- Job: give about 2 N of lift inside the left side cover of a pool robot, to help trim it level under water.
- Datum: x outward from the robot's middle, y fore and aft, z up from the track soles.
- The cover's inner face is flat at x = 209.5 within the triangle of the wheel centres (y ±150, z 44; y 0, z 170). It curves in to 206.4 at 29 mm outside that triangle.
- Round each wheel the cover dishes inward: radius 41 at x = 203, 58 at x = 210. The wheels turn within radius 40.3.
- Four hooks at y = ±69, z = 24 and 94, each 16 high and 3 thick.
- Two locating blades across y ±10, at z = 24 and 112, 2.8 thick.
- The track's teeth pass at z = 9.5.
- Pool water, 3 m deep. 30,000 a year.

Two newtons need about 0.2 litres of something very light that takes up no water, so I use closed-cell foam, pressed in a mould that parts at the flat back.

The back lies at x = 197, which leaves 12.5 mm to the cover. The main body spans y ±66 and z 14 to 126, clear of hooks, wheels and track teeth. That alone is 148 cm². Wings out to y = ±105 pass between the upper and lower hooks, from z = 35 to 83, and add 37 cm². At about 12 mm thick the whole is a little over 0.2 litres.

The front follows the cover's inside, so the float beds on its whole face and can be glued there. Two slots clear the locating blades by 0.8 mm all round. The sides have 2 degrees of draft.

The model, in CadQuery:

```python
"""Left side float."""

import math
import cadquery as cq

WALL, BODY_WALL = 2.5, 3
AXLE_Y, AXLE_Z, TOP_Z = 150, 44, 170
WHEEL_CENTRES = [(-AXLE_Y, AXLE_Z), (AXLE_Y, AXLE_Z), (0, TOP_Z)]
FRAME_X = 160.5
COVER_ROWS = [(204, 36.6), (206.5, 36.3), (209.4, 29), (211.4, 19), (212.5, 6)]  # x, and outline beyond the wheel centres
COVER_CUT_R, COVER_SCOOP_R = 38, 55
HOOK_Y = 69
HOOK_ZS = (24, 94)
LOCATOR_ZS, LOCATOR_W = (24, 112), 20  # two blades that locate a cover fore and aft
LEFT_FLOAT_X = 197
SIDE_FLOAT_Z = (14, 126)
FLOAT_WING_Y = 105


def slope(degrees):
    return math.tan(math.radians(degrees))


def round_wheels(r, x):
    """The outline that lies r beyond the three wheel centres."""
    lean = math.atan2(AXLE_Y, TOP_Z - AXLE_Z)
    turns = [(math.pi - lean, 1.5 * math.pi), (-math.pi / 2, lean), (lean, math.pi - lean)]
    a, b, c = [
        [(u + r * math.cos(t), v + r * math.sin(t)) for t in (start, (start + end) / 2, end)]
        for (u, v), (start, end) in zip(WHEEL_CENTRES, turns)
    ]
    return (
        cq.Workplane("YZ", origin=(x, 0, 0))
        .moveTo(*a[0]).threePointArc(a[1], a[2])
        .lineTo(*b[0]).threePointArc(b[1], b[2])
        .lineTo(*c[0]).threePointArc(c[1], c[2])
        .close()
    )


def profile(inset):
    """The float's outline (y, z), drawn in all round by inset."""
    y, wing_y = HOOK_Y - 3 - inset, FLOAT_WING_Y - inset
    low, high = SIDE_FLOAT_Z[0] + inset, SIDE_FLOAT_Z[1] - inset
    first, second = HOOK_ZS[0] + 11 + inset, HOOK_ZS[1] - 11 - inset  # between the hooks
    half = [(y, low), (y, first), (wing_y, first), (wing_y, second), (y, second), (y, high)]
    points = half + [(-u, v) for u, v in reversed(half)]
    return (
        cq.Sketch()
        .polygon(points + points[:1])
        .vertices("not(<X or >X or <Y or >Y)").fillet(1 + inset)
        .reset()
        .vertices("<X or >X or <Y or >Y").fillet(8 - inset)
        .reset()
    )


back = LEFT_FLOAT_X
depth = COVER_ROWS[-1][0] - back

foam = (
    cq.Workplane("YZ", origin=(back, 0, 0))
    .placeSketch(profile(0), profile(depth * slope(2)).moved(cq.Location((0, 0, depth))))
    .loft(ruled=True)
)

# the domed inside of the cover
x1, r1 = COVER_ROWS[1]
rows = [(x1 - 1.6, r1 + 3), *COVER_ROWS[1:]]
dome = cq.Solid.makeLoft([round_wheels(r, x - BODY_WALL).val() for x, r in rows])
foam = foam.intersect(round_wheels(r1 + 3, x1 - 1.6 - BODY_WALL).extrude(-10).union(cq.Workplane(obj=dome)))

# a conical scoop round each wheel
scoop_x0, scoop_x1 = x1 - 0.6 - BODY_WALL, COVER_ROWS[-1][0] + 0.8 - BODY_WALL
for y, z in WHEEL_CENTRES:
    scoop = cq.Solid.makeCone(
        COVER_CUT_R + BODY_WALL, COVER_SCOOP_R + 3, scoop_x1 - scoop_x0,
        cq.Vector(scoop_x0, y, z), cq.Vector(1, 0, 0),
    )
    foam = foam.cut(cq.Workplane(obj=scoop))

# slots for the locators, 0.8 clear all round
locators = (
    cq.Workplane("YZ", origin=(212, 0, 0))
    .pushPoints([(0, z) for z in LOCATOR_ZS])
    .rect(LOCATOR_W + 2 * 0.8, 2 * (1.4 + 0.8))
    .extrude(FRAME_X + WALL - 212, taper=0.5)
)

result = foam.cut(locators)
```
